One of three supports under a heated round trough stands on a folded steel beam and sets the trough's height. Measured from the beam's top face, the trough's underside is at 53 mm. The beam is 2 mm thick with a 4.5 mm hole, and an M4 screw comes up through it by 6 mm. The trough has a 5 mm hole on the same axis, and an M4 screw comes down 7 mm below its underside. The trough and what it holds weigh about 6.5 kg, a third of which rests here. Spilt oil or solvent may run down it. Sixty are needed a year.

With only 21 N to carry, strength decides nothing here; length, square ends and two good threads do. I turn the post from 303 stainless bar, which cuts freely and needs no coating against spills.

It is 53 mm long and 10 mm in diameter, which leaves 3 mm of wall round an M4 thread and a flat shoulder wider than either neighbour's hole. Each end is tapped M4 to 10 mm, so the screws, reaching in 6 and 7 mm, clamp before they bottom. The drilled holes go three pitches deeper, to give the tap room to run out. Between them the bar stays solid.

Both ends have a 0.5 mm chamfer, so no burr holds the trough off its height. One plain diameter means nothing but the ends and the length needs care.

The model, in CadQuery:

```python
"""Left post, upright as it stands. z = 0 is the bench, 60 mm below the beam's top face."""

import math
import cadquery as cq

PITCH = {2.5: 0.45, 3: 0.5, 4: 0.7, 5: 0.8, 6: 1, 8: 1.25}
LEAD_IN = 0.5
TROUGH_BOTTOM = 113
BEAM_TOP = 60


def tapped(start, d, depth):
    """Blind thread up from z = start, drilled three pitches deeper to a 118 degree point."""
    drill = round(d - PITCH[d], 1)
    shoulder = start + depth
    drilled = shoulder + 3 * PITCH[d]
    point = drilled + drill / 2 / math.tan(math.radians(59))
    return (
        cq.Workplane("XZ")
        .polyline([
            (0, start),
            (d / 2, start),
            (d / 2, shoulder),
            (drill / 2, shoulder),
            (drill / 2, drilled),
            (0, point),
        ])
        .close()
        .revolve(360, (0, 0, 0), (0, 1, 0))
    )


post = (
    cq.Workplane("XY", origin=(0, 0, BEAM_TOP))
    .circle(10 / 2)
    .extrude(TROUGH_BOTTOM - BEAM_TOP)
    .faces("|Z")
    .edges()
    .chamfer(LEAD_IN)
)

# The same thread in both ends
thread = tapped(BEAM_TOP, 4, 10)
post = post.cut(thread).cut(thread.mirror("XY", (0, 0, (BEAM_TOP + TROUGH_BOTTOM) / 2)))

result = post
```
